- Closes the battery bay on top of a small foam airplane; opened with one hand before every flight.
- Datum: the seat plane in the body, at the front edge of its recess, on the centre line.
- Recess: 46 mm wide back to 111 mm, 37 mm at 112 mm, then narrowing to 24 mm at 128 mm. The body's skin lies 9 to 12 mm above the seat on the centre line, lower at the sides, and must run on smoothly.
- Slot in the body ahead of the recess: 22.6 mm wide, 6 mm deep, 3.6 mm high from the seat.
- Magnet, 5 x 2 mm, flush in the seat at 120.5 mm.
- Fingertip hollow in the body: 22 mm wide, from 125 to 136.5 mm, its floor 3 mm above the seat.
- Battery leads arch to about 2 mm below the seat.
- Air at 25 m/s can lift it with 2.2 N in all.
- Outdoors, -10 to 45 °C.
- 10,000 a year.

It has to weigh almost nothing, survive being dropped and match a curved skin, so I mould it in expanded polypropylene foam at 40 g/L. The outline keeps 0.3 mm from the recess along the sides and at both ends. At the two shoulders, between 111 and 112 mm, that alone would leave only 0.07 mm, less than foam mouldings vary, and the hatch could jam there. So its shoulders also stand 0.25 mm further forward, which gives them 0.3 mm too.

A tongue 22 mm wide and 3.5 mm high reaches 5 mm into the body's slot and holds the front. A second 5 x 2 mm magnet, in a pocket at 120.5 mm, holds the rear. Suction is shared between the two ends, so the magnets see about 1.1 N; their pull is to be tested.

The rear 2.7 mm is cut away underneath to 7.5 mm above the seat. Over the body's hollow that leaves 4.5 mm of height for a fingertip under the lip.

A recess of 30 x 96 mm, 4 mm deep, gives the battery leads more room and saves about half a gram. Its walls slope by 15 degrees, so it leaves the mould easily.

The part in CadQuery (millimetres):

```python
"""Hatch."""

import math
import cadquery as cq

BODY_ROWS = [
    (0, 4.5, 28.5, 37.5, 33, 2, 2), (2, 9, 24.5, 41.5, 32.5, 2, 2), (8, 14.5, 19, 47, 32, 2.1, 2.1),
    (20, 21.5, 11.5, 52, 30, 2.5, 2.2), (40, 28, 5, 55, 28, 3.1, 2.4), (70, 31.5, 1, 57, 28, 3.4, 2.5),
    (110, 32.5, 0, 58, 28, 3.4, 2.5), (150, 32.5, 0, 59, 28, 3.4, 2.5), (190, 32, 1, 59, 29, 3.4, 2.5),
    (245, 30.5, 4, 57.5, 30, 3.6, 2.5), (280, 29.5, 6.5, 56, 31, 3.8, 2.5), (320, 27.5, 10, 55, 32, 3.8, 2.5),
    (360, 25.5, 14, 54.5, 33, 3.7, 2.5), (400, 23, 18, 54.5, 35, 3.4, 2.5), (440, 19.5, 22, 54.5, 37, 3, 2.5),
    (470, 15.5, 25, 54, 38, 2.7, 2.5), (490, 12, 27, 54, 39, 2.5, 2.5), (504, 9.5, 29, 54, 40, 2.5, 2.5)]
HUMP_ROWS = [(0, 1, 34, 3), (150, 10, 42, 3), (190, 15, 54, 3), (215, 19, 61.5, 3.4), (245, 20.5, 70.5, 3.8), (280, 20.5, 76, 3.8), (320, 19.5, 76, 3.8),
             (360, 16.5, 71.5, 3.6), (400, 12, 64, 3.2), (436, 9, 57.5, 2.8), (470, 11, 62, 2.2), (490, 10.5, 66, 2.2), (504, 9, 64, 2.4)]
HUMP_BLEND = 4.5
BODY_STATIONS = [0, 0.7, 2, 4, 7, 11, 16, 22, 30, 40, 52, 66, 82, 100, 120, 140, 158, 174, 188, 200, 212, 224, 238, 254, 272,
                 292, 312, 332, 352, 372, 390, 406, 421, 435, 448, 460, 472, 483, 494, 504]
GLUE = 0.1
HATCH_PLAN = [(23, 59), (23, 170), (18.5, 171), (12, 187)]
HATCH_Z, HATCH_GAP = 47, 0.3
SHOULDER_SHIFT = 0.25  # forward, so that the sloping shoulders keep the gap too
HATCH_RECESS, HATCH_HOLLOW = (30, 96, 58), 4  # width, length and middle; depth
TONGUE_W, TONGUE_L, TONGUE_H = 22, 5, 3.5
FINGER_W = 22
LIP_L, LIP_Z = 3, 54.5  # the hatch overhangs the finger recess
MAGNET_D, MAGNET_H, MAGNET_Y = 5, 2, 179.5


def between(rows, at):
    """The row at that station, on curves that pass through the rows and never overshoot them."""
    rates = [[(v - u) / (b[0] - a[0]) for u, v in zip(a, b)] for a, b in zip(rows, rows[1:])]
    slopes = [rates[0], *([2 * p * q / (p + q) if p * q > 0 else 0 for p, q in zip(a, b)] for a, b in zip(rates, rates[1:])), rates[-1]]
    k = min(max(sum(r[0] <= at for r in rows) - 1, 0), len(rows) - 2)
    h = rows[k + 1][0] - rows[k][0]
    t = (at - rows[k][0]) / h
    return [(1 + 2 * t) * (1 - t) ** 2 * a + t * (1 - t) ** 2 * h * p + t * t * (3 - 2 * t) * b + t * t * (t - 1) * h * q
            for a, b, p, q in zip(rows[k], rows[k + 1], slopes[k], slopes[k + 1])]


def closed_spline(points):
    """A smooth curve through the points, closed by a straight line."""
    points = [cq.Vector(*p) for p in points]
    curve = cq.Edge.makeSpline(points, parameters=list(range(len(points))))
    return cq.Wire.assembleEdges([curve, cq.Edge.makeLine(points[-1], points[0])])


def both_sides(plan, grow=0):
    """The whole outline of a plan whose left side is listed from front to rear."""
    left = [(x + grow, y + grow * ((k == len(plan) - 1) - (k == 0))) for k, (x, y) in enumerate(plan)]
    return left + [(-x, y) for x, y in left[::-1]]


def rounded_prism(outline, radius, z0, z1):
    return cq.Workplane("XY", origin=(0, 0, z0)).polyline(outline).close().extrude(z1 - z0).edges("|Z").fillet(radius)


def oval_reach(angle, width, height, fullness):
    return (abs(math.cos(angle) / width) ** fullness + abs(math.sin(angle) / height) ** fullness) ** (-1 / fullness)


def body_section(rows, y, hump=None):
    """The left side of a section of the fuselage, run a little past the centre plane."""
    _, half, belly, back, mid, above, below = between(rows, y)
    points = []
    for angle in map(math.radians, [*range(-100, 0, 10), *range(0, 101, 5 if hump else 10)]):
        reach = oval_reach(angle, half, *((back - mid, above) if angle > 0 else (mid - belly, below)))
        if hump and angle > 0:
            _, width, crown, fullness = between(hump, y)
            bulge = oval_reach(angle, width, crown - mid, fullness)
            reach = max(reach, bulge) + max(HUMP_BLEND - abs(reach - bulge), 0) ** 2 / (4 * HUMP_BLEND) * min(angle / 0.5, 1)
        points.append((reach * math.cos(angle), y, mid + reach * math.sin(angle)))
    return points


def lip_room():
    """The room for a fingertip under the hatch's rear edge."""
    length = HATCH_PLAN[-1][1] - HATCH_PLAN[0][1]
    return (
        cq.Workplane("XY")
        .box(2 * FINGER_W, LIP_L + 1, LIP_Z - HATCH_Z, centered=(True, False, False))
        .translate((0, length - LIP_L, 0))
    )


front, rear = HATCH_PLAN[0][1], HATCH_PLAN[-1][1]
hatch_plan = [HATCH_PLAN[0], *((x, y - SHOULDER_SHIFT) for x, y in HATCH_PLAN[1:-1]), HATCH_PLAN[-1]]
stations = [y for y in BODY_STATIONS if front - 25 < y < rear + 25]
crowns = [[p for p in body_section(BODY_ROWS, y, HUMP_ROWS) if p[0] > -1e-6 and p[2] > HATCH_Z - 12] for y in stations]
count = min(map(len, crowns))
deck = cq.Solid.makeLoft([closed_spline(c[-count:] + [(-x, y, z) for x, y, z in c[-2:-count - 1:-1]]) for c in crowns])

tongue = cq.Workplane("XY").rect(TONGUE_W, 2 * TONGUE_L).extrude(TONGUE_H).edges("|Z").fillet(2)
hollow = (
    cq.Workplane("XY", origin=(0, HATCH_RECESS[2], 0))
    .placeSketch(cq.Sketch().rect(*HATCH_RECESS[:2]).vertices().fillet(6))
    .extrude(HATCH_HOLLOW, taper=15)
)
magnet = cq.Workplane("XY", origin=(0, MAGNET_Y - front, 0)).circle((MAGNET_D + GLUE) / 2).extrude(MAGNET_H)

hatch = (
    cq.Workplane(obj=deck)
    .intersect(rounded_prism(both_sides(hatch_plan, -HATCH_GAP), 0.8, HATCH_Z, 66))
    .translate((0, -front, -HATCH_Z))
    .union(tongue)
    .cut(hollow)
    .cut(magnet)
    .cut(lip_room())
)

result = hatch
```
